Cold air, about 65 m³/h, leaves the side of a refrigerator's fan cover and has to reach the pans and shelves at that end of the cabinet. The space is 485 mm long, from the fan box to the end wall, and the same piece should serve left and right, 6,000 a year. Down from the ceiling and forward from the back wall, the fan cover's profile starts at 128 mm, 197 mm down, rises to 164 mm down, slopes back to 80 mm at 136 mm down, and then rises to the ceiling, where a lip runs back to 50 mm. It laps 30 mm over this piece and is screwed to it 186 mm down. The fan box has a 16 mm flange on the back wall. Pans' bowls end 81 mm down, through an opening in the ceiling that reaches back to 62 mm from the back wall; shelves lie below. Food acids drip here.

The duct repeats the fan cover's profile one sheet thickness further in, so the cover slides over it. It is 304 against the acids, 0.8 mm, laser-cut and folded; the floor is folded last, because it closes the section.

It has no back or ends of its own. The cabinet's walls close it, which saves sheet. A 20 mm flange below the floor takes two screws into the back wall.

Nine slots of 36 x 8 mm blow at the pans, 44 mm below the ceiling, and nine in the floor feed the shelves. Together they pass 65 m³/h at about 3.7 m/s. Five 6 mm holes in the top lip let a little air rise over the food. Beyond the cover the lip lies 0.8 mm below the ceiling, and that bare gap of about 350 mm² would let more past than the holes' 141 mm². A strip of soft closed-cell foam tape, 10 mm wide and 1.5 mm thick, closes it. It is stuck on the last 12 mm of the lip, from the cover's edge to the end wall, before the duct is fitted. The duct slides in 3 mm low, then is pressed up to the ceiling and screwed, so that the edge of the ceiling's opening doesn't peel the tape off.

At 484 mm long it is symmetrical. Both ends have the cover's screw holes and a notch that clears the fan box's flange, so one piece fits either side.

The model, in FreeCAD:

```python
"""Air duct. Carries the fan cover on to an end of the cabinet; the slots in its floor cool the shelves there.

X is measured from the duct's middle. Y runs back and Z up: the back wall is at Y = 640, the ceiling at Z = 724.
"""

import FreeCAD as App
import Part
from FreeCAD import Vector

THIN = 0.8
OPEN_W = 516
LAP = 16
FRAME_Y, LINER_BACK, CEILING_Z = 46, 640, 724
VENT = (36, 8)
PILOT, CLEAR = 2.7, 4  # holes for ST3.5 screws
DOOR_PITCH = 617
LINER_X = DOOR_PITCH + OPEN_W / 2
SHELF_D = 434
POST_H = 8
CLIP_REACH = 7
SHELF_Y = FRAME_Y + 2 * THIN + POST_H + CLIP_REACH + SHELF_D / 2
COIL_Y = 574
HOUSING_X = 390
HOUSING_Y = SHELF_Y + SHELF_D / 2 + CLIP_REACH + POST_H
DUCT_Y, DUCT_Z, DUCT_SLOPE, DUCT_LAP, OUTLET_Z, OUTLET_PITCH = 560, 527, (560, 588), 30, 680, 45
DUCT_LIP, METER_D, METER_Y, METER_PITCH = 30, 6, 570, 90  # the lip laps under the ceiling; its holes meter the air over the pans
DUCT_L, DUCT_X = LINER_X - HOUSING_X - 1, (LINER_X + HOUSING_X) / 2

AXIS_X, AXIS_Y, AXIS_Z = Vector(1, 0, 0), Vector(0, 1, 0), Vector(0, 0, 1)


def folded(points, t, half_length):
    """Bent sheet along X. The points (y, z) trace one face, and the metal lies to their left."""
    corners = [Vector(0, *p) for p in points]
    lefts = [AXIS_X.cross(b - a).normalize() for a, b in zip(corners, corners[1:])]
    other = [
        p + (a + b) * (t / (1 + a.dot(b)))
        for p, a, b in zip(corners, lefts[:1] + lefts, lefts + lefts[-1:])
    ]
    profile = Part.Face(Part.makePolygon(corners + other[::-1] + corners[:1]))
    strip = profile.translated(Vector(-half_length, 0, 0)).extrude(Vector(2 * half_length, 0, 0))

    # each bend has radius t inside and 2 * t outside
    inside, outside = [], []
    for p, q, a, b in zip(corners[1:-1], other[1:-1], lefts, lefts[1:]):
        left = a.cross(b).x > 0
        inside.append(q if left else p)
        outside.append(p if left else q)
    for radius, bends in ((t, inside), (2 * t, outside)):
        edges = [
            min(strip.Edges, key=lambda e: e.CenterOfMass.distanceToPoint(p))
            for p in bends
        ]
        strip = strip.makeFillet(radius, edges)
    return strip


def row(pitch, count):
    """Steps along X, centred on 0."""
    return [Vector((i - (count - 1) / 2) * pitch, 0, 0) for i in range(count)]


def pierce(normal, origin, pitch, count, d, reach=5):
    """A row of holes through a sheet that lies across the normal."""
    start = origin - normal * reach
    return [Part.makeCylinder(d / 2, 2 * reach, start + step, normal) for step in row(pitch, count)]


def outlets(normal, origin, count):
    end, r = VENT[0] / 2, VENT[1] / 2
    a, b = Vector(r - end, -r, -2), Vector(end - r, -r, -2)
    c, d = Vector(end - r, r, -2), Vector(r - end, r, -2)
    outline = Part.Wire([
        Part.LineSegment(a, b).toShape(),
        Part.Arc(b, Vector(end, 0, -2), c).toShape(),
        Part.LineSegment(c, d).toShape(),
        Part.Arc(d, Vector(-end, 0, -2), a).toShape(),
    ])
    slot = Part.Face(outline).extrude(Vector(0, 0, 4))
    slot.Placement = App.Placement(origin, App.Rotation(AXIS_Z, normal))
    return [slot.translated(step) for step in row(OUTLET_PITCH, count)]


DUCT_FACE = [
    (HOUSING_Y, DUCT_Z),
    (HOUSING_Y, DUCT_SLOPE[0]),
    (DUCT_Y, DUCT_SLOPE[1]),
    (DUCT_Y, CEILING_Z - THIN),
    (DUCT_Y + DUCT_LIP, CEILING_Z - THIN),
]

x, rear = DUCT_L / 2, LINER_BACK - THIN
screw_x = DUCT_X - (HOUSING_X + DUCT_LAP / 2)

# beyond the cover, foam tape 10 x 1.5 on the lip's rear edge seals it to the ceiling
duct = folded([*DUCT_FACE[::-1], (rear, DUCT_Z), (rear, DUCT_Z - 20)], THIN, x)

# clears the fan box's flange
notch_w = 2 * LAP + 4
duct = duct.cut([
    Part.makeBox(notch_w, 4, 50, Vector(end_x - notch_w / 2, rear - 2, DUCT_Z - 25))
    for end_x in (-x, x)
])

duct = duct.cut(
    outlets(AXIS_Y, Vector(0, DUCT_Y, OUTLET_Z), 9)
    + outlets(AXIS_Z, Vector(0, COIL_Y, DUCT_Z), 9)
    + pierce(AXIS_Z, Vector(0, METER_Y, CEILING_Z), METER_PITCH, 5, METER_D)
    + pierce(AXIS_Y, Vector(0, rear, DUCT_Z - 10), DUCT_L - 3 * DUCT_LAP, 2, CLEAR)
    + pierce(AXIS_Y, Vector(0, HOUSING_Y, DUCT_Z + 11), 2 * screw_x, 2, PILOT)
)

result = duct
Part.show(result)
```
